Design the base of a tabletop lift pushed by a syringe; 5,000 a year, indoors. Take x from the lower arms' pivot line, y from the centre line, z from the base's top.

- Brackets, 10 mm thick, stand against both sides at y ±43.5. Each has a slot 21.4 x 10.3 mm centred at x 22.5, and 3.8 mm holes at x 0 and 45, z -5, for 19 mm screws.
- An outer arch, 10 mm thick, stands at x 157.5, with a slot 42.9 x 10.3 mm and 3.8 mm holes at y ±32.5, z -5, for 30 mm screws.
- An inner arch stands on top, centred at x 150.5, with 2.5 mm pilots at y ±23.
- The syringe pushes the arches outward with 62 N at z 21.5.
- Feet slide at y 22.5 to 32.5, x 54 to 97.5.
- A pusher 21.4 mm wide reaches 4 mm below the top. It needs room from x 50 and must stop at x 127 against 84 N.

The base ties the syringe's thrust back to the arm pivots and gives the feet a track. I laser-cut it from calibrated 10 mm plywood, gauged to ±0.2 mm, as ordinary board can be too thick for the 10.3 mm slots.

Tabs of 21 and 42.5 mm leave 0.2 mm at each end. Those of 21 mm carry the thrust into the brackets; the arch's tab points along the thrust and only keeps the arch in place up, down and sideways. The bracket screws only keep the boards on their tabs, so they enter open slits 1.5 mm wide that the laser cuts.

The arch screws hold the 62 N and, with the two that rise into the inner arch, resist tipping: 62 N x 26.5 mm = 1,640 N mm about mid-thickness. They get drilled pilots, 2.5 mm across and 21 mm deep, in the end face. Two 3.8 mm holes let screws rise into the inner arch.

The window runs from x 45 to 127. Its far end is the pusher's stop, and its near end stays clear. At 37 mm wide it leaves 4 mm of wood inside each foot's track. Beside it, the slits leave strips of 15.5 mm, which see about 3 MPa from tipping.

CAD program (FreeCAD, mm):

```python
"""Base. Its underside lies on z = 0 here, so the top, the brief's z = 0, is at z = 10."""

import FreeCAD as App
import Part
from FreeCAD import Vector

PLY = 10
PLAY = 0.5  # between wooden faces that pass each other
PILOT_D = 2.5  # drilled, as the laser cuts no hole under 0.7 of the board's thickness
CLEAR_D = 3.8  # drilled likewise
SLIT_W, SLIT_L = 1.5, 9.5  # pilot slit for a screw that enters an edge and only keeps a board on its tab
NICK_R = 0.5  # the nick in an edge at which a board parts from its sheet
LONG_SCREW_L = 30
DEEP_PILOT = LONG_SCREW_L - PLY + 1  # for a long screw
ARM_R = 11
BAR_L = 45
INNER_Y = BAR_L / 2
OUTER_Y = INNER_Y + PLY + PLAY
CHEEK_Y = OUTER_Y + PLY + PLAY  # the brackets' inner faces; four arms of the thickest board leave 1.2 between them
BASE_END = 157.5
BRACKET_PITCH, BRACKET_TAB = 45, 21
WINDOW_W = 37
WINDOW_FROM, WINDOW_TO = 45, 127  # the drive end stops the pusher with the arms at 22 degrees
BASE_NICK_X = 80
ARCH_TAB = 42.5
ARCH_FOOT_PITCH = 65
ARCH_TIE_PITCH = 46  # two screws from below keep the cylinder's thrust from tipping the arches
FLANGE_T = 2
INNER_ARCH_X = BASE_END - FLANGE_T - PLY / 2

slot_x = BRACKET_PITCH / 2
base = Part.makeBox(BASE_END + ARM_R, 2 * CHEEK_Y, PLY, Vector(-ARM_R, -CHEEK_Y, 0))
bracket_tabs = Part.makeBox(BRACKET_TAB, 2 * (CHEEK_Y + PLY), PLY,
                            Vector(slot_x - BRACKET_TAB / 2, -CHEEK_Y - PLY, 0))
arch_tab = Part.makeBox(PLY, ARCH_TAB, PLY, Vector(BASE_END, -ARCH_TAB / 2, 0))
base = base.multiFuse([bracket_tabs, arch_tab]).removeSplitter()

cuts = [Part.makeBox(WINDOW_TO - WINDOW_FROM, WINDOW_W, PLY, Vector(WINDOW_FROM, -WINDOW_W / 2, 0))]
for x in (slot_x - BRACKET_PITCH / 2, slot_x + BRACKET_PITCH / 2):
    for y in (-CHEEK_Y, CHEEK_Y):
        cuts.append(Part.makeBox(SLIT_W, 2 * SLIT_L, PLY, Vector(x - SLIT_W / 2, y - SLIT_L, 0)))
for y in (-ARCH_TIE_PITCH / 2, ARCH_TIE_PITCH / 2):
    cuts.append(Part.makeCylinder(CLEAR_D / 2, PLY, Vector(INNER_ARCH_X, y, 0)))
for x, y in ((BASE_NICK_X, -CHEEK_Y), (BASE_NICK_X, CHEEK_Y), (BASE_END + PLY, 0)):
    cuts.append(Part.makeCylinder(NICK_R, PLY, Vector(x, y, 0)))
# Drilled pilots for the two screws that take the cylinder's thrust
for y in (-ARCH_FOOT_PITCH / 2, ARCH_FOOT_PITCH / 2):
    cuts.append(Part.makeCylinder(PILOT_D / 2, DEEP_PILOT, Vector(BASE_END, y, PLY / 2), Vector(-1, 0, 0)))

result = base.cut(cuts).removeSplitter()
Part.show(result)
```
